Design the small gear at the front end of a robot's innermost forearm shaft. It drives the wheel that turns the tool.

Requirements, with positions in mm forward from the wheel's rear tooth ends:
- wheel: 48 teeth, module 1.5, 20° pressure angle, no shift, 0 to 16, at 49.5 mm centres;
- shaft: 15 mm, plain, with a 6 mm cross hole at 26; it runs on to 42;
- another pinion ends at -3 and turns independently;
- from 17 to 22 a fixed plate leaves an opening of 34 mm, and beyond it lies a 32 mm bore with a bearing from 34 on;
- peak torque 25 N m, both ways, at up to 1,050 rpm, in oil;
- removable from the shaft; 600 a year.

Centres of 49.5 mm at module 1.5 make 66 teeth, so the pinion has 18. Its tips are 30 mm across and pass the 34 mm opening. The teeth are 18 mm long, 1 mm more than the wheel at each end, which leaves 2 mm to the other pinion.

Under the teeth the wall is only 4.1 mm, and a keyway would cut it nearly in half. I drive the pinion through a hub instead, 23 mm wide and 16 mm long, with a 6 mm cross pin. At 25 N m the pin carries 1.7 kN at each side of the shaft, about 59 MPa in shear. The pin is a hardened dowel 22 mm long, and its ends turn inside the 32 mm bore. That bore keeps a loose pin from falling out, but not from sliding: after 5 mm it rubs on the bore and has left the hub's far wall, and the shear on the other side doubles to about 118 MPa. So the pin is pressed in with retaining compound, and pressed out again to free the pinion.

The bore is ground to 15.02 mm and slides on. The blank is turned, cross-drilled and hobbed from 16MnCr5, then case-hardened for the tooth flanks.

CAD program (CadQuery, mm):

```python
"""Turn pinion. z runs forward along the shaft; the wheel's rear tooth ends, the brief's zero, lie at z = 658."""

import math
import cadquery as cq

LEAD_IN = 0.6
SPUR_BACKLASH = 0.04  # of a mesh
SLIP = 0.04

# Front pinion
MODULE, TEETH, START, END, PRESSURE = 1.5, 18, 657, 675, math.radians(20)
TIP = MODULE * (TEETH + 2)

# Turned blank
HUB, HUB_END = 23, 691
BORE = 15 + SLIP / 2

# Cross pin
PIN, PIN_LEVEL = 6, 684


def polar(radius, angle):
    return radius * math.cos(math.radians(angle)), radius * math.sin(math.radians(angle))


def half_gap(radius):
    """Half the angle of the gap between two involute teeth, at a radius."""
    tooth = MODULE * math.pi / 2 - SPUR_BACKLASH / 2
    pitch_gap = (math.pi - tooth / MODULE) / TEETH
    here = math.acos(min(1, MODULE * TEETH / 2 * math.cos(PRESSURE) / radius))
    return math.degrees(pitch_gap - math.tan(PRESSURE) + PRESSURE + math.tan(here) - here)


def tooth_gaps():
    """What the hob takes from a spur gear's blank; a tooth stands on +x."""
    root, top = TIP / 2 - 2.25 * MODULE, TIP / 2 + 0.05 * MODULE
    foot = MODULE * TEETH / 2 * math.cos(PRESSURE)  # the base circle
    radii = [foot + (top - foot) * (n / 6) ** 2 for n in range(7)]

    def at(r, k, side):
        return polar(r, (k + 0.5) * 360 / TEETH + side * half_gap(r))

    gaps = cq.Workplane("XY", origin=(0, 0, START)).circle(top + 2)
    for k in range(TEETH):
        mouth = at(top, k, -1)
        gaps = gaps.lineTo(*mouth) if k else gaps.moveTo(*mouth)
        gaps = (
            gaps.spline([at(r, k, -1) for r in radii[-2::-1]], includeCurrent=True)
            .lineTo(*at(root, k, -1))
            .lineTo(*at(root, k, 1))
            .lineTo(*at(foot, k, 1))
            .spline([at(r, k, 1) for r in radii[1:]], includeCurrent=True)
        )
    return gaps.close().extrude(END - START)


# The outline as (radius, z), with a lead-in on every square outer corner
half_section = [
    (BORE / 2 + LEAD_IN, START),
    (TIP / 2 - LEAD_IN, START),
    (TIP / 2, START + LEAD_IN),
    (TIP / 2, END - LEAD_IN),
    (TIP / 2 - LEAD_IN, END),
    (HUB / 2, END),
    (HUB / 2, HUB_END - LEAD_IN),
    (HUB / 2 - LEAD_IN, HUB_END),
    (BORE / 2 + LEAD_IN, HUB_END),
    (BORE / 2, HUB_END - LEAD_IN),
    (BORE / 2, START + LEAD_IN),
]
pinion = cq.Workplane("XZ").polyline(half_section).close().revolve(360, (0, 0), (0, 1))

cross_pin = cq.Workplane("YZ", origin=(0, 0, PIN_LEVEL)).circle(PIN / 2).extrude(HUB / 2 + 1, both=True)
pinion = pinion.cut(cross_pin).cut(tooth_gaps())

result = pinion
```
